On the outer side of a robot's left elbow one member must carry the whole elbow drive. From the elbow axis, the upper arm ends in a block 52 mm wide and 12 mm thick, its underside 46 mm up; the member bolts to that block's outer edge. The reducer on the inside has a 79 mm flange, a pilot 48 mm across and 2 mm high, and six M4 threads on a 71 mm circle, and peaks at 54 N m. A 1.5 mm O-ring on the pilot's face, squeezed by 0.35 mm, keeps the grease in. A flanged bearing, 19 mm outside, carries its input shaft. The shaft's outer end runs in a cap over the large pulley: two 4 mm dowels in the member, on the 71 mm circle, centre the cap, and four of the reducer's six screws go through cap and member. The 40 mm motor, with a 15 mm pilot and M3 threads on a 22 mm circle, has to stay behind the arm, since the forearm bends forward by 110 degrees, and must clear the forearm, 57 mm deep from front to back, when it bends back by 49. The belt must be adjustable. One a year, for a dry room.

I keep everything on one 10 mm plate of 7075, so that reducer, bearing and motor are bored in relation to each other. The motor sits on an ear 63 mm behind the axis and 25 above it, out of the forearm's way. With the forearm bent back by 49 degrees, the motor's centre lies 63 cos 49° + 25 sin 49° = 60.2 mm from the forearm's middle line; less 20 mm for the motor and 28.5 for half the forearm, 11.7 mm stay free.

A fixed motor needs no slide, so an idler tensions the belt. Its stud runs in a slot with 8 mm of travel, between elbow and motor, and a channel in the back holds the nut. One key then sets the belt.

The outline wraps a 42.5 mm radius at the reducer, 22 mm at the motor, and runs up to the block. Two M4 screws clamp it there, and two 4 mm dowels 42 mm apart take the torque: 54 / 0.042 = 1,290 N each, about 100 MPa in shear. The ear makes the plate handed, so the right arm needs its mirror image.

The model, in CadQuery:

```python
"""Left elbow plate."""

import math
import cadquery as cq

UPPER_ARM = 219
CLEARANCE = {3: 3.4, 4: 4.5, 5: 5.5}
COUNTERBORE = {4: 8}
FLUSH_HEAD = 2.24  # ISO 10642: head over thread diameter
LEAD_IN = 0.5
PILOT_PLAY = 0.04
DOWEL_D = 4
DOWEL_FIT = 0.02
GEAR_LENGTH, GEAR_PILOT_D, GEAR_CIRCLE, GEAR_BOLT = 33, 48, 71, 4
GEAR_PILOT = 2
OUTPUT_RECESS = 2
O_RING = 1.5
O_RING_SQUEEZE = 0.35
PILOT_RECESS = GEAR_PILOT + O_RING - O_RING_SQUEEZE
MOTOR_PILOT = 15
MOTOR_CIRCLE = 22
BEARING_OUTSIDE = 19
BEARING_FLANGE = (22, 1.5)  # flanged, so that its seat is bored in line with the gear's
SEAT_FREE = 0.01
PLATE = 10
CAP_MARGIN = 7
MOTOR_EAR = 22
IDLER_STUD = 5
NUT_FLATS, NUT_CHANNEL = 8, 6  # an idler's nut slides in a channel, so one key sets the belt
IDLER_SLACK, IDLER_TIGHT = 3, 5

TWIST_FACE = -120
ELBOW_INSIDE = 31
ELBOW_HALF_WIDTH = 26
ELBOW_BASE_THICK = 12
TWIST_END = UPPER_ARM + TWIST_FACE - (PLATE + GEAR_LENGTH)
ELBOW_TOP = TWIST_END + OUTPUT_RECESS
ELBOW_FACE, ELBOW_MOTOR, ELBOW_IDLER = ELBOW_INSIDE + PLATE, (63, 25), (39, 39)


def ring(centre, circle, angles):
    """Points on a bolt circle."""
    return [
        (centre[0] + circle / 2 * math.cos(math.radians(a)), centre[1] + circle / 2 * math.sin(math.radians(a)))
        for a in angles
    ]


def wrap(workplane, *rounds):
    """The outline inside a taut line that runs anticlockwise round circles (x, y, r): r = 0 is a corner."""
    runs = []
    for (x0, y0, r0), (x1, y1, r1) in zip(rounds, rounds[1:] + rounds[:1]):
        angle = math.atan2(y1 - y0, x1 - x0) - math.acos((r0 - r1) / math.hypot(x1 - x0, y1 - y0))
        nx, ny = math.cos(angle), math.sin(angle)
        runs.append(((x0 + nx * r0, y0 + ny * r0), (x1 + nx * r1, y1 + ny * r1)))
    outline = workplane.moveTo(*runs[0][0])
    for (_, end), (following, _) in zip(runs, runs[1:] + runs[:1]):
        outline = outline.lineTo(*end)
        if math.dist(end, following) > 1e-6:
            outline = outline.tangentArcPoint(following, relative=False)
    return outline.close()


# The elbow's outer cheek, with an ear for the motor
plate = wrap(
    cq.Workplane("XZ", origin=(0, -ELBOW_INSIDE, 0)),
    (0, 0, GEAR_CIRCLE / 2 + CAP_MARGIN),
    (*ELBOW_MOTOR, MOTOR_EAR),
    (ELBOW_IDLER[0], ELBOW_TOP - 12, 12),
    (-ELBOW_HALF_WIDTH, ELBOW_TOP, 0),
).extrude(PLATE)

# The belt drive's plane on the outer face, with x from the gear to the motor
drive = cq.Plane(origin=(0, -ELBOW_FACE, 0), xDir=(ELBOW_MOTOR[0], 0, ELBOW_MOTOR[1]), normal=(0, -1, 0))
outer = cq.Workplane(drive)
inner = outer.workplane(offset=-PLATE)
motor = (math.hypot(*ELBOW_MOTOR), 0)

# The pilots of the gear and the motor, on the inner face
plate = (
    plate
    .cut(inner.circle((GEAR_PILOT_D + PILOT_PLAY) / 2).extrude(PILOT_RECESS))
    .cut(inner.pushPoints([motor]).circle((MOTOR_PILOT + PILOT_PLAY) / 2).extrude(PLATE))
)
plate = (
    plate
    .edges(
        cq.selectors.NearestToPointSelector((0, -ELBOW_INSIDE, 0))
        + cq.selectors.NearestToPointSelector((ELBOW_MOTOR[0], -ELBOW_INSIDE, ELBOW_MOTOR[1]))
    )
    .chamfer(LEAD_IN)
)

# The input bearing's seat
bearing_d = BEARING_OUTSIDE + SEAT_FREE
plate = (
    plate
    .cut(outer.circle((BEARING_FLANGE[0] + 0.5) / 2).extrude(-BEARING_FLANGE[1]))
    .copyWorkplane(outer.workplane(offset=-BEARING_FLANGE[1]))
    .pushPoints([(0, 0)])
    .cskHole(bearing_d, bearing_d + 2 * LEAD_IN, 90)
)

# The countersunk screws that hold the gear until the cap is on, the cap's screws and dowels, and the motor's screws
plate = (
    plate
    .copyWorkplane(outer)
    .pushPoints(ring((0, 0), GEAR_CIRCLE, (30, 330)))
    .cskHole(CLEARANCE[GEAR_BOLT], FLUSH_HEAD * GEAR_BOLT, 90)
    .pushPoints(ring((0, 0), GEAR_CIRCLE, (90, 150, 210, 270)))
    .hole(CLEARANCE[GEAR_BOLT])
    .pushPoints(ring((0, 0), GEAR_CIRCLE, (-120, 120)))
    .hole(DOWEL_D - DOWEL_FIT)
    .pushPoints(ring(motor, MOTOR_CIRCLE, (0, 120, 240)))
    .hole(CLEARANCE[3])
)

# The idler's slot, and the channel for its nut
idler = drive.toLocalCoords(cq.Vector(ELBOW_IDLER[0], -ELBOW_FACE, ELBOW_IDLER[1]))
slot_centre = (idler.x, idler.y - (IDLER_TIGHT - IDLER_SLACK) / 2)
travel = IDLER_SLACK + IDLER_TIGHT
stud_width, nut_width = CLEARANCE[IDLER_STUD], NUT_FLATS + 0.3
plate = (
    plate
    .cut(inner.pushPoints([slot_centre]).slot2D(travel + stud_width, stud_width, 90).extrude(PLATE))
    .cut(inner.pushPoints([slot_centre]).slot2D(travel + 2 + nut_width, nut_width, 90).extrude(NUT_CHANNEL))
)

# The screws and dowels into the elbow's base
fixing_z = ELBOW_TOP - ELBOW_BASE_THICK / 2
result = (
    plate
    .copyWorkplane(cq.Workplane("XZ", origin=(0, -ELBOW_FACE, 0)))
    .pushPoints([(x, fixing_z) for x in (-12, 12)])
    .cboreHole(CLEARANCE[4], COUNTERBORE[4], 4)
    .pushPoints([(x, fixing_z) for x in (-21, 21)])
    .hole(DOWEL_D - DOWEL_FIT)
)
```
